Design the body of a 125 mm castor wheel, between its tyre and a fixed axle tube. Distances are from the wheel's middle plane and axis.

- Tube: 14 mm outside diameter, greased at assembly. Flat stop faces, 22 mm across, stand at ±16.2 mm; end float 0.5 to 1.2 mm in all.
- Tyre: a stretched rubber ring on a 95 mm seat, 26 mm wide. Its bead fills a channel 20 mm wide with a floor 82.5 mm in diameter.
- A fixed guard on each side, 71 mm in diameter, must not be touched. Its inner face lies 14.7 mm out at radius 15.5 and 13.7 mm out near its edge, where a skirt turns in to 11 mm. The skirt's end must lie inside the wheel.
- Load 883 N radially and 180 N sideways at the tread, at 4 km/h.
- Damp floors; no regreasing.
- 100,000 a year.

The load on the tube is light: 883/(14 × 31.6) = 2.0 MPa. A PA6 body can therefore be its own bearing, and it doesn't rust. The bore is reamed to 14.3 mm and has five grease grooves. The 31.6 mm hub leaves 0.8 mm of float. Wear over its life still has to be tested.

A 76.5 mm recess clears each guard by 2.75 mm all round. Sideways load would bend a plain 3 mm web, so ten ribs a side, 2.2 mm thick, join hub to rim. They are 29.6 mm across at the hub and dip to about 18 mm under the skirts. Even there they cover a tenth of the circumference at six times the web's depth, which makes it roughly twenty times as stiff.

It is injection moulded, parting at the web, with draft on the walls and two slides for the tyre's channel. A gate in the bore fills it evenly all round and is drilled out before reaming.

The model, in CadQuery:

```python
"""Wheel centre."""

from math import radians, tan
import cadquery as cq

SHEET = 2  # plate and fork
FORK_W = 38
GUARD_T = 0.8
GUARD_D = 71
GUARD_SEAT = FORK_W / 2 - SHEET
TUBE_L = 2 * (GUARD_SEAT - GUARD_T)
WHEEL_W = 26
RIM_D, RECESS_D, RECESS_EDGE_R = 95, 76.5, 1
WALL, DRAFT, ROOT_R = 3, 1.5, 1
CHANNEL_D = RECESS_D + 2 * WALL  # a channel round the rim keys the tyre
HUB_D, HUB_BORE, END_FLOAT = 20, 14.3, 0.8  # straight bore from a 9/16 inch reamer
HUB_L = TUBE_L - END_FLOAT
RIBS, RIB_T, RIB_DRAFT, RIB_ROOT_R = 10, 2.2, 0.5, 0.8  # web and ribs behind the guards
RIB_TURN = 180 / RIBS
RIB_SPAN_HUB, RIB_SPAN_RIM, RIB_DIP_R = HUB_L - 2, 17.5, 4  # the ribs fall from the hub's ends to pass under the guards' skirts
GREASE_GROOVES, GREASE_W, GREASE_DEPTH = RIBS // 2, 1.5, 0.4  # along the bore, under every second rib


def near(x, y):
    """Selects the corner of a section nearest to a point."""
    return cq.selectors.NearestToPointSelector((x, y, 0))


def turned(section):
    """A section, drawn as radius and height, revolved about the wheel's axis."""
    return cq.Workplane("XZ").placeSketch(section).revolve(360, (0, 0, 0), (0, 1, 0))


def rim_channel():
    """Half the section of the channel round the rim, which the tyre fills."""
    side = WHEEL_W / 2 - WALL
    lean = (RIM_D - CHANNEL_D) / 2 * tan(radians(DRAFT))
    return (
        cq.Sketch()
        .polygon([(CHANNEL_D / 2, 0), (RIM_D / 2, 0), (RIM_D / 2, side + lean), (CHANNEL_D / 2, side), (CHANNEL_D / 2, 0)])
        .vertices(near(CHANNEL_D / 2, side))
        .fillet(ROOT_R)
        .reset()
    )


def ribs():
    """The ribs on one side of the web, deepest at the hub; each dips under the guard's skirt and rises to the rim's flange."""
    profile = (
        cq.Sketch()
        .polygon([(0, 0), (CHANNEL_D / 2, 0), (CHANNEL_D / 2, WHEEL_W / 2 - RECESS_EDGE_R), (GUARD_D / 2, RIB_SPAN_RIM / 2),
                  (HUB_D / 2 - ROOT_R, RIB_SPAN_HUB / 2), (0, RIB_SPAN_HUB / 2), (0, 0)])
        .vertices(near(GUARD_D / 2, RIB_SPAN_RIM / 2))
        .fillet(RIB_DIP_R)
        .reset()
    )
    return (
        cq.Workplane("XY")
        .polarArray((HUB_D + RECESS_D) / 4, RIB_TURN, 360, RIBS)
        .rect((RECESS_D - HUB_D + WALL) / 2, RIB_T)
        .extrude(HUB_L / 2, taper=RIB_DRAFT)
        .intersect(turned(profile))
    )


slope = tan(radians(DRAFT))
section = (
    cq.Sketch()
    .polygon([(0, 0), (RIM_D / 2, 0), (RIM_D / 2, WHEEL_W / 2), (RECESS_D / 2, WHEEL_W / 2),
              (RECESS_D / 2 - slope * WHEEL_W / 2, WALL / 2), (HUB_D / 2 + slope * HUB_L / 2, WALL / 2),
              (HUB_D / 2, HUB_L / 2), (0, HUB_L / 2), (0, 0)])
    .vertices(near(RECESS_D / 2 - slope * WHEEL_W / 2, WALL / 2))
    .fillet(ROOT_R)
    .reset()
    .vertices(near(HUB_D / 2 + slope * HUB_L / 2, WALL / 2))
    .fillet(ROOT_R)
    .reset()
    .vertices(near(RECESS_D / 2, WHEEL_W / 2))
    .fillet(RECESS_EDGE_R)
    .reset()
)
wheel = turned(section).cut(turned(rim_channel()))
star = ribs()


def at_rib_root(edge):
    """Whether an edge runs where a rib meets the hub, web or rim."""
    middle = cq.Vertex.makeVertex(*edge.positionAt(0.5).toTuple())
    return all(body.val().distance(middle) < 1e-3 for body in (wheel, star))


grooves = (
    cq.Workplane("XY")
    .polarArray((HUB_BORE - GREASE_W) / 2 + GREASE_DEPTH, RIB_TURN, 360, GREASE_GROOVES)
    .circle(GREASE_W / 2)
    .extrude(HUB_L / 2, taper=-RIB_DRAFT)
)

centre = (
    wheel.union(star)
    .edges()
    .filter(at_rib_root)
    .fillet(RIB_ROOT_R)
    .cut(grooves)
    .mirror("XY", union=True)
    .cut(cq.Workplane("XY").circle(HUB_BORE / 2).extrude(HUB_L, both=True))
)

result = centre
```
